Background: a steering wheel for the closed cab of a 1:50 toy. It is seen through the windows and never touched. On the real machine the wheel is about 0.5 m across and leans toward the driver. Datum: the console's top, on the column's axis; the driver sits to the rear.

- Console top: 1.1 mm thick and hollow below, reaching 4.1 mm to the rear and 4.3 mm to each side.
- Hole: 2.6 mm across, with a flat 0.9 mm from the axis on the rear side.
- Windscreen: 6.2 mm ahead of the axis at 6 mm height.
- Seat: its front is 8.2 mm to the rear.
- It must always lean the right way after assembly, and stay fixed when the toy is dropped.
- Needed: 60,000 a year.

At 1:50 the wheel should be about 10 mm across; I make it 9.7 mm, with a rim 1.3 mm thick, in black ABS. Anything much thinner would be hard to fill at this size.

The ring leans 25° toward the driver, with its centre 3.5 mm above the console. Its low rear edge then clears the console by 1.1 mm, and its front edge stays about 1.8 mm from the windscreen. Three spokes of 1.1 × 0.9 mm join it to a column 3.2 mm across, which also forms the shoulder that sits on the console.

Below the shoulder a 2.4 mm peg goes through the hole. Its flat lies 0.8 mm from the axis, against 0.9 mm in the hole, so the wheel goes in only one way. The play still lets it turn about 15° either way until it is staked, so the staking nest must hold the rim straight. The peg's end is heat-staked inside the console into a head 3.6 mm across. The program draws it staked; it is moulded as a plain peg of the same section, 2.6 mm long, whose last 1.5 mm makes the head. The tool draws along the column. It parts along the outline of the rim and spokes as seen along the column, not in the rim's plane, which would leave undercuts of 0.06 mm on the rim and about 0.2 mm on the two front spokes.

The part in CadQuery (millimetres):

```python
"""Steering wheel, drawn with its peg already staked."""

import cadquery as cq

PEG_D = 2.4
INTERIOR_T = 1.1
COLUMN_FLAT = 0.8
WHEEL_R = 4.2
WHEEL_TILT = 25
WHEEL_RISE = 3.5


def column(d, z0, z1):
    """A cylinder along z, d across."""
    return cq.Workplane("XY", origin=(0, 0, z0)).circle(d / 2).extrude(z1 - z0)


def keyed(z0, z1):
    """The steering column's peg, whose flat sets the way that the wheel leans."""
    flat = (
        cq.Workplane("XY", origin=(0, COLUMN_FLAT + PEG_D / 2, z0))
        .rect(PEG_D, PEG_D)
        .extrude(z1 - z0)
    )
    return column(PEG_D, z0, z1).cut(flat)


rim = (
    cq.Workplane("XZ")
    .moveTo(WHEEL_R, 0)
    .circle(0.65)
    .revolve(360, (0, 0, 0), (0, 1, 0))
)
spokes = (
    cq.Workplane("XY")
    .polarArray(WHEEL_R / 2 + 0.4, 90, 360, 3)
    .box(WHEEL_R - 0.8, 1.1, 0.9)
)

wheel = (
    rim.union(spokes)
    .rotate((0, 0, 0), (1, 0, 0), -WHEEL_TILT)
    .translate((0, 0, WHEEL_RISE))
    .union(column(PEG_D + 0.8, 0, WHEEL_RISE + 1.2))
    .union(keyed(-INTERIOR_T, 0))
    .union(column(1.5 * PEG_D, -INTERIOR_T - 0.6, -INTERIOR_T))
)

result = wheel
```
